Design the sliding rod that carries a soft gripper's body and brings it vacuum from a hose on top. All heights are up from the shoulder where rod and body meet.

- Body: M10 × 1 port with a metal seat at -10 mm and thread from -8 to -2.5 mm. A rubber boss with a 10 mm mouth seals on the shoulder. Tightened to 1 N m.
- Sleeve: 7 mm reamed bore; with the rod fully down, its lower face is at 21.7 mm and the floor of its top recess at 37.5 mm.
- A steel washer, 9 × 5.3 × 1 mm, lies on that floor and must be clamped to the rod's end by an M5 hose barb, which reaches 4 mm into the rod.
- Spring: 9.6 mm outside, 8.4 mm inside, between 7 mm and the sleeve. Its coils close at 3.6 mm.

The rod rises 9 mm against at most 5.5 N. We make 5,000 a year.

Everything sits on one axis, so the rod is turned from C360 hexagon bar, drilled through and nickel plated.

The hexagon is 12 mm across flats and 7 mm long. It takes the spanner, seals on the boss below and seats the spring above. The nose is 10 mm long, with an 8.6 mm neck where the thread ends.

An 8 mm step runs from 7 to 12.7 mm. It centres the spring and meets the sleeve after 21.7 - 12.7 = 9 mm, with the spring still 5.7 mm long.

Above it the rod is 6.95 mm, for 0.05 mm of play. It ends at 37.5 mm, level with the recess floor, so the clamped washer stops the rod there. The end's chamfer is only 0.15 mm, because the M5 port leaves a wall of just under 1 mm for the washer to sit on.

The air bore is 4.2 mm, also the tapping size for the M5 port, which is 8 mm deep.

The model, in CadQuery:

```python
"""Rod."""

import math
import cadquery as cq

NOSE_D = 10
PORT_D, PORT_P = 5, 0.8  # M5 pneumatic port
STEM_L = 50
NOSE_L = 10
NECK_D, NECK_L = 8.6, 2.5
HEX_AF, HEX_L = 12, 7
ROD_D, ROD_PLAY = 7, 0.05
ROD_BREAK = 0.15  # leaves the rod's end a broad seat for its washer
STOP_D = 8  # a step that centres the spring and ends the stroke
AIR_D = PORT_D - PORT_P
PORT_L = 8
SLEEVE_L = 17
RECESS_L = 1.2
WASHER_T = 1
BARB_HEX_L = 2.5
BARB_L = 8
BREAK, LEAD = 0.3, 0.6  # chamfers on edges and on thread ends
STROKE = 9
STOP_WASHER_T = 1
SEAT_D = 10
ROD_L = STEM_L - BARB_L - BARB_HEX_L - WASHER_T - STOP_WASHER_T
SLEEVE_Z = ROD_L + RECESS_L - SLEEVE_L


def corners(af):
    """Radius over the corners of a hexagon."""
    return af / 2 / math.cos(math.radians(30))


def hexagon_edge(af, z0, z1):
    """A hexagon whose corners are taken off at 30 degrees on both ends."""
    face_r = af / 2 - BREAK
    rise = (corners(af) - face_r) * math.tan(math.radians(30))
    return [(face_r, z0), (corners(af), z0 + rise), (corners(af), z1 - rise), (face_r, z1)]


def thread_outline(d, length, neck_d, neck_l):
    """A thread that hangs from a shoulder at height 0, with its relief."""
    return [(d / 2 - LEAD, -length), (d / 2, LEAD - length), (d / 2, -neck_l), (neck_d / 2, -neck_l), (neck_d / 2, 0)]


def stud_outline(d, length):
    """The same without a relief: the thread runs out on its shank."""
    return [(d / 2 - LEAD, -length), (d / 2, LEAD - length), (d / 2, 0)]


def nose_outline(neck=True):
    return thread_outline(NOSE_D, NOSE_L, NECK_D, NECK_L) if neck else stud_outline(NOSE_D, NOSE_L)


def shank_outline(hex_l, seat_z, stop_z, neck=True):
    """Nose, hexagon, blend up to the spring's seat, and stroke stop of a rod."""
    seat = [(SEAT_D / 2, seat_z)] if seat_z > hex_l else []
    return [*nose_outline(neck), *hexagon_edge(HEX_AF, 0, hex_l), *seat, (STOP_D / 2, seat_z), (STOP_D / 2, stop_z)]


def slide_outline(r, stop_z, top, edge=ROD_BREAK):
    """The length of a rod that runs in the sleeve."""
    return [(r, stop_z), (r, top - edge), (r - edge, top)]


def rod_outline():
    stop_z = SLEEVE_Z - STROKE
    return [*shank_outline(HEX_L, HEX_L, stop_z), *slide_outline((ROD_D - ROD_PLAY) / 2, stop_z, ROD_L)]


def turned(outline, af=None):
    """The solid with this outline; with af, as turned from hexagon bar."""
    bottom, top = outline[0][1], outline[-1][1]
    blank = (
        cq.Workplane("XZ")
        .polyline([(0, bottom), *outline, (0, top)])
        .close()
        .revolve(360, (0, 0, 0), (0, 1, 0))
    )
    if af:
        bar = cq.Workplane("XY", origin=(0, 0, bottom)).polygon(6, 2 * corners(af)).extrude(top - bottom)
        blank = blank.intersect(bar)
    return blank


outline = rod_outline()

rod = turned(outline, HEX_AF).faces(">Z").workplane(origin=(0, 0, 0)).cboreHole(AIR_D, PORT_D, PORT_L)

result = rod
```
